Each battery box of the drone sits on a thin plate that needs holding up beside the box, on both sides. Please design the hanger; we use 144 a year.

Datum: the plate's top face is z = 0, and x runs outward from the drone's middle. The plate is 3 mm thick, with a 4.5 mm slot at x = 312 that is open at the side. The hub deck above is also 3 mm thick, with its underside at z = 216 and a 4.5 mm hole at x = 208. Both lie in one upright plane, 6 mm beside the box's face. The hanger goes up into the deck first and then swings into the slot.

It carries 30 N, and 90 N in a hard landing, with the plate's own stiffness ignored. The box must be levelled by a millimetre or two. It hangs in the open, in rain.

A bent 4 mm rod does this with one piece. Stainless 304 needs no coating that nuts would scrape off.

The holes are 104 mm out of line, so the middle slopes at 28°, while both ends stand upright and let the nuts seat square. The knees lie 11 mm from the plates and are bent to an 8 mm radius. Each end reaches 7 mm past its plate and has 14 mm of M4 thread, which leaves room for a nut on either side and for levelling.

The slope bends the rod where it leaves the inner nut, 9 mm from the knee: 90 N · tan 28° · 9 mm = 0.43 N m. In the thread's 3.14 mm core that is about 143 MPa, plus 12 from the pull, against a yield of about 205.

The model, in build123d:

```python
"""Hanger rod."""

from functools import cache
from build123d import *

PLATE = 3  # thickness of the deck and of the carrier, which is the plate under the box
HUB_Z = 930
WALL_H = 264
DECK_Z = HUB_Z - WALL_H / 2 - PLATE  # underside of the lower deck
CARRIER_Z = 576
BOX_Z = CARRIER_Z + PLATE
HANGER_D = 4
HANGER_X = (312, 208)
HANGER_STUB = 11
HANGER_BEND_R = 8
HANGER_OUT = 7
HANGER_KNEES = [(HANGER_X[0], BOX_Z + HANGER_STUB), (HANGER_X[1], DECK_Z - HANGER_STUB)]
HANGER_LINE = [(HANGER_X[0], CARRIER_Z - HANGER_OUT), *HANGER_KNEES, (HANGER_X[1], DECK_Z + PLATE + HANGER_OUT)]


@cache
def make_hanger_rod():
    """Two of them hang each box's weight from the deck; their nuts set the box level. Drawn at its height in the drone: the plate's top face, z = 0 in the brief, is at z = BOX_Z = 579 here."""
    with BuildPart() as rod:
        with BuildLine(Plane.XZ) as line:
            FilletPolyline(*HANGER_LINE, radius=HANGER_BEND_R)
        with BuildSketch(Plane.XY.offset(HANGER_LINE[0][1])):
            with Locations((HANGER_X[0], 0)):
                Circle(HANGER_D / 2)
        sweep(path=line.wire())
    return rod.part


result = make_hanger_rod()
```
